Six leads of 1.5 mm leave a motor through this piece, which must stay put when someone pulls on them during wiring. Taking heights from the shaft axis and depths from the stator's rear face, it sits in a dovetail notch of the end casting, 23.2 mm wide at height 24.4 and 21.2 mm at the casting's outer face at height 28, open toward the stator and 8 mm deep. Its flanks have 3° of draft and close in toward its floor; the widths are those of the casting before 0.5 mm is machined off its open side. A circuit board's tab, 17.8 mm wide and 1 mm thick, rises inside it to height 32.4 at depth 4.5, with four leads going up its rear face and two leaving rearward at height 30.8, 5 mm either side of centre; a separate cap with two side hooks closes it at height 33, resin is poured in round the leads, the casting ends at depth 10.3, and 3,000 are needed a year.

The notch is wider toward the axis, so a neck that fills it can't be pulled out, and the stator closes the open side. No screw is needed. The neck is drawn 0.2 mm narrower than the notch on each flank; as the notch's draft starts 1.4 mm further forward, 0.12 mm of play is left. The neck too has 3° of draft along the shaft, which is also the direction in which the mould opens.

I mould it in PA6. Above the casting the body is 22.6 mm wide and reaches a depth of 10.1 mm, just short of the casting's end. One slide forms the passage, 18.3 × 5.1 mm at its foot, which takes the board's tab and leaves room behind it for the four leads and the resin. Above the neck the front wall is 1.1 mm thick.

The two rearward leads lie in notches open at the top, so the base can go on after they are soldered. A window in each side wall catches a hook of the cap. The front has two shallow flutes and nicked corners.

The part in CadQuery (millimetres):

```python
"""Outlet base. y is the height above the shaft axis; z points rearward from 0.1 behind the stator's rear face."""

import cadquery as cq

FRAME = 56
MOTOR_L, FRONT_BELL_L = 53.8, 10
SHEET = 0.5
STATOR_COUNT = 67
STATOR_L = STATOR_COUNT * SHEET
STATOR_END = FRONT_BELL_L + STATOR_L
REAR_BELL_L = MOTOR_L - STATOR_END
DRAFT_IN = 3
CAST_R = 0.8
REAR_FLOOR = 2.3
NOTCH_TOP, NOTCH_FOOT, NOTCH_LOW = 21.2, 23.2, 24.4  # dovetail for the outlet
LEAD_D, LEAD_PITCH, LEAD_PAD, TAP_PAD = 1.5, 5, 27.5, 30.8
LEAD_PADS = {"orange": (1.5 * LEAD_PITCH, LEAD_PAD), "white": (LEAD_PITCH, TAP_PAD), "blue": (0.5 * LEAD_PITCH, LEAD_PAD),
             "red": (-0.5 * LEAD_PITCH, LEAD_PAD), "black": (-LEAD_PITCH, TAP_PAD), "yellow": (-1.5 * LEAD_PITCH, LEAD_PAD)}
TAP_PADS = (LEAD_PADS["white"], LEAD_PADS["black"])
OUTLET_W = 22.6
OUTLET_FRONT = 0.8
OUTLET_L = 10
OUTLET_FOOT = 28.1
OUTLET_SEAM = 33
OUTLET_PLAY, OUTLET_WALL, OUTLET_DRAFT = 0.1, 1.1, 0.6
OUTLET_ROOM_W, OUTLET_ROOM_L, OUTLET_ROOM_AT = 18.3, 5.1, OUTLET_FRONT + OUTLET_WALL
WINDOW_LOW, WINDOW_TOP, WINDOW_L, ROOM_CORNER = 28.8, 30.3, 3.7, 0.4
LEAD_WAY = LEAD_D + 0.1
FLUTE_X, FLUTE_W, FLUTE_DEPTH = 7.8, 0.9, 0.3
SIDE_STEP, SIDE_STEP_TOP, SIDE_STEP_END, NICK_W, NICK_L = 0.3, 31.5, 8.6, 1.3, 1.3


def dovetail(low, top=FRAME / 2 + 1, play=0.0):
    """The outlet's seat in the rear bell: wider toward the axis, so that a pull on the leads can't lift it out."""
    half = lambda y: (NOTCH_FOOT + (NOTCH_TOP - NOTCH_FOOT) * (y - NOTCH_LOW) / (FRAME / 2 - NOTCH_LOW)) / 2 - play
    points = [(-half(low), low), (half(low), low), (half(top), top), (-half(top), top), (-half(low), low)]
    return cq.Sketch().polygon(points).vertices("<Y").fillet(CAST_R).reset()


def outlet_room(top=OUTLET_SEAM + 1):
    """The passage through the outlet, round the board's tab."""
    outline = (
        cq.Sketch()
        .push([(0, OUTLET_ROOM_AT + OUTLET_ROOM_L / 2)])
        .rect(OUTLET_ROOM_W, OUTLET_ROOM_L)
        .reset()
        .vertices()
        .fillet(ROOM_CORNER)
        .reset()
    )
    return (
        cq.Workplane("XZ", origin=(0, NOTCH_LOW, 0))
        .placeSketch(outline)
        .extrude(NOTCH_LOW - top, taper=-OUTLET_DRAFT)
    )


def outlet_windows():
    """The two windows in which the cap's hooks catch."""
    return (
        cq.Workplane("XY", origin=(0, 0, OUTLET_FRONT))
        .pushPoints([(s * (OUTLET_W + OUTLET_ROOM_W) / 4, (WINDOW_LOW + WINDOW_TOP) / 2) for s in (1, -1)])
        .rect((OUTLET_W - OUTLET_ROOM_W) / 2 + 0.6, WINDOW_TOP - WINDOW_LOW)
        .extrude(WINDOW_L, taper=DRAFT_IN)
    )


def outlet_front_marks():
    """Two upright flutes in the base's front, and a nick in each corner under the cap."""
    top = OUTLET_SEAM + 0.5
    marks = cq.Workplane("XY", origin=(0, 0, OUTLET_FRONT))
    for x, width, low, depth in ((FLUTE_X, FLUTE_W, WINDOW_LOW + 0.3, FLUTE_DEPTH), (OUTLET_W / 2, 2 * NICK_W, SIDE_STEP_TOP + 0.2, NICK_L)):
        marks = (
            marks.pushPoints([(x, (low + top) / 2), (-x, (low + top) / 2)])
            .rect(width, top - low)
            .extrude(depth, taper=DRAFT_IN)
        )
    return marks


front = cq.Plane.named("XY", origin=(0, 0, OUTLET_FRONT))
neck = dovetail(NOTCH_LOW + 2.5 * OUTLET_PLAY, WINDOW_LOW, 2 * OUTLET_PLAY)
neck_l = REAR_BELL_L - REAR_FLOOR - 1.5 * OUTLET_PLAY - OUTLET_FRONT
base = (
    cq.Workplane(front)
    .moveTo(0, (OUTLET_FOOT + OUTLET_SEAM) / 2)
    .rect(OUTLET_W, OUTLET_SEAM - OUTLET_FOOT)
    .extrude(OUTLET_L - OUTLET_FRONT, taper=OUTLET_DRAFT)
    .union(cq.Workplane(front).placeSketch(neck).extrude(neck_l, taper=DRAFT_IN))
    .union(cq.Workplane(front).placeSketch(neck).extrude(-OUTLET_FRONT))
    .cut(outlet_room())
    .cut(outlet_windows())
    .cut(outlet_front_marks())
)

# a step runs along the top of each side and down its rear edge
for low, end in ((SIDE_STEP_TOP, OUTLET_FRONT - 1), (OUTLET_FOOT - 1, SIDE_STEP_END)):
    middle = (low + OUTLET_SEAM + 1) / 2
    base = base.cut(
        cq.Workplane("XY", origin=(0, 0, OUTLET_L))
        .pushPoints([(s * (OUTLET_W + 2) / 2, middle) for s in (1, -1)])
        .rect(2 * (1 + SIDE_STEP + 0.1), OUTLET_SEAM + 1 - low)
        .extrude(end - OUTLET_L, taper=OUTLET_DRAFT)
    )

# the centre taps lie in two notches at the back
notch_w = LEAD_WAY + 2 * OUTLET_PLAY
base = base.cut(
    cq.Workplane("XY", origin=(0, 0, OUTLET_L))
    .pushPoints([(x, OUTLET_SEAM) for x, _ in TAP_PADS])
    .slot2D(2 * (OUTLET_SEAM - TAP_PAD) + notch_w, notch_w, 90)
    .extrude(OUTLET_ROOM_L - OUTLET_L, taper=OUTLET_DRAFT)
)

result = base
```
